This lid closes the dirty-water tank of a cleaning robot and leads its air through a filter to the fan, which can pull 10 kPa. The tank's mouth is 246 mm wide and 212 mm long with a 3.5 mm wall. From the centre line and the mouth's mid-length (nose negative), the fan's standpipe, 26 mm across at its top, rises at (-58, -39) to 2 mm below the rim, and a capped pipe stands at (55, -29). The lid takes a float shut-off in a 32 mm hole at (15, -55), an inlet elbow in a 29 mm hole at (0, 84), a drain union in a 10 mm hole at (58, 83), and a ring filter 84 mm across and 45 mm tall. A foam gasket under the lid's edge, 3 mm thick and squeezed to 2 by the suction, seals it on the tank's rim. A separate cover, 2 mm thick and with its own gasket, also 3 mm squeezed to 2, shuts the filter's housing and the top of the filter. A screen above leaves 16.5 mm over the rim at its lowest. Dirty foam splashes it, users lift it off daily, and 4,000 a year are wanted.

Under full suction the lid carries about 0.01 × 49,500 = 495 N, so stiffness decides its shape. It is moulded in ABS, 2.5 thick, with two ribs lengthwise and three across, 12 deep below the plate. Its sag with the inlet blocked is still to be tested.

A rim 8 deep fits inside the tank's mouth and props its walls against being sucked in.

The filter is 45 tall and only 16.5 is free above, so it sinks into a well 98 across whose floor lies 31 below the tank's rim. From that floor a sleeve rises round the fan's standpipe and keeps tank water out; its top has a 32 hole for a pipe seal.

A box, 153 × 106 and 7.5 high, joins the float's hole to the well. It is moulded open, and the separate cover shuts its top. Air can leave the tank only past the float, then through the filter to the standpipe.

The height fits only under suction: gasket, plate, box, cover gasket and cover then stand 2 + 2.5 + 7.5 + 2 + 2 = 16 over the tank's rim. With the fan off both gaskets are 3 thick and the cover stands at 18, so the shut screen presses on it. The box's top and the well's floor must both go 2 lower (BOX_TOP 515, TUB_FLOOR 472); the cover then stands at 16 with the fan off.

The part in CadQuery (millimetres):

```python
"""Tank lid. Air leaves the tank only past the float's seat, into the box on top, and goes through the filter to the standpipe.

The mouth's mid-length lies at y = -51 and the tank's rim at z = 505; the nose points to -y."""

import math
import cadquery as cq

THIN_WALL = 2.5
DRY_AT = (55, -80)
FAN_AT = (-58, -90)
WASTE_PLAN, WASTE_Y, WASTE_TOP, WASTE_WALL = [(110, -157, 35), (123, -85, 150), (123, 55, 35)], -51, 505, 3.5
WET_AT = (0, 33)
FLOAT_AT = (15, -106)
DRAIN_TUBE = (58, 32)
UNION_D = 10


def rod(at, way, d, length, draft=0):
    """A cylinder from at; with draft it narrows along its way."""
    at, way = cq.Vector(*at), cq.Vector(*way)
    if draft:
        return cq.Solid.makeCone(d / 2, d / 2 - length * math.tan(math.radians(draft)), length, at, way)
    return cq.Solid.makeCylinder(d / 2, length, at, way)


def outline(points):
    """A closed outline; a third number rounds that corner."""
    wire = cq.Wire.makePolygon([cq.Vector(x, y, 0) for x, y, _ in points], close=True)
    for x, y, radius in points:
        corner = min(wire.Vertices(), key=lambda v: (v.Center() - cq.Vector(x, y, 0)).Length)
        wire = wire.fillet2D(radius, [corner])
    return wire


def both(half):
    """The whole of an outline whose left half is given."""
    return [*half, *[(-x, *rest) for x, *rest in half[::-1] if x]]


def waste_prism(inset, z, length, draft):
    """The waste tank's plan, drawn up or down from z."""
    plan = outline(both(WASTE_PLAN))
    if inset:
        plan = plan.offset2D(-inset)[0]
    return cq.Workplane("XY").newObject([plan]).toPending().extrude(length, taper=draft).translate((0, 0, z))


TANK_LID_Z, TANK_LID_TOP, SPIGOT_Z, RIB_Z = WASTE_TOP + 2, WASTE_TOP + 2 + THIN_WALL, 499, 495
FILTER_BOX, BOX_TOP, TUB_D, TUB_FLOOR, SLEEVE_TOP = ((-34.5, FAN_AT[1]), 153, 106, 45), 517, 98, 474, 495


def filter_box(inset, z, length, draft):
    at, w, h, r = FILTER_BOX
    plan = cq.Sketch().rect(w - 2 * inset, h - 2 * inset).vertices().fillet(r - inset).reset()
    return cq.Workplane("XY", origin=(*at, z)).placeSketch(plan).extrude(length, taper=draft)


def tub(grow):
    """The filter's dry well, with a sleeve that rises round the fan's standpipe."""
    well = rod((*FAN_AT, TANK_LID_TOP + 1), (0, 0, -1), TUB_D + 2 * grow, TANK_LID_TOP + 1 - TUB_FLOOR + grow, 1)
    sleeve = rod((*FAN_AT, SLEEVE_TOP - grow), (0, 0, -1), 44 - 2 * grow, 30, -1)
    return cq.Workplane(obj=well).cut(cq.Workplane(obj=sleeve))


lid = waste_prism(0, TANK_LID_Z, THIN_WALL, 1)
lid = lid.union(waste_prism(WASTE_WALL + 0.5, TANK_LID_Z, SPIGOT_Z - TANK_LID_Z, 1))  # props the tank's mouth
lid = lid.cut(waste_prism(WASTE_WALL + 2.5, TANK_LID_Z, -15, -1))

inside = (
    waste_prism(WASTE_WALL + 1.5, TANK_LID_Z, RIB_Z - TANK_LID_Z, 1)
    .cut(cq.Workplane(obj=rod((*FAN_AT, 480), (0, 0, 1), TUB_D + 2, 30)))
    .cut(cq.Workplane(obj=rod((*DRY_AT, 480), (0, 0, 1), 40, 23, 1)))
)
for x in (-28, 82):
    rib = cq.Workplane("XY", origin=(x, WASTE_Y, TANK_LID_Z)).rect(1.6, 220).extrude(-13, taper=0.5)
    lid = lid.union(rib.intersect(inside))
for y in (-62, -26, 8):
    rib = cq.Workplane("XY", origin=(0, y, TANK_LID_Z)).rect(250, 1.6).extrude(-13, taper=0.5)
    lid = lid.union(rib.intersect(inside))

lid = lid.union(
    filter_box(0, TANK_LID_TOP, BOX_TOP - TANK_LID_TOP, 1).cut(filter_box(THIN_WALL, TANK_LID_TOP, 10, -1))
)
below_top = cq.Workplane("XY", origin=(*FAN_AT, 450)).rect(140, 140).extrude(TANK_LID_TOP - 450)
lid = lid.union(tub(THIN_WALL).intersect(below_top))
lid = lid.cut(tub(0))

lid = lid.cut(
    cq.Workplane("XY", origin=(0, 0, 480)).pushPoints([FAN_AT, FLOAT_AT]).circle(32 / 2).extrude(TANK_LID_TOP - 480)
)
lid = lid.cut(cq.Workplane("XY", origin=(*WET_AT, TANK_LID_Z)).circle(29 / 2).extrude(THIN_WALL))
lid = lid.cut(cq.Workplane("XY", origin=(*DRAIN_TUBE, TANK_LID_Z)).circle(UNION_D / 2).extrude(THIN_WALL))

result = lid
```
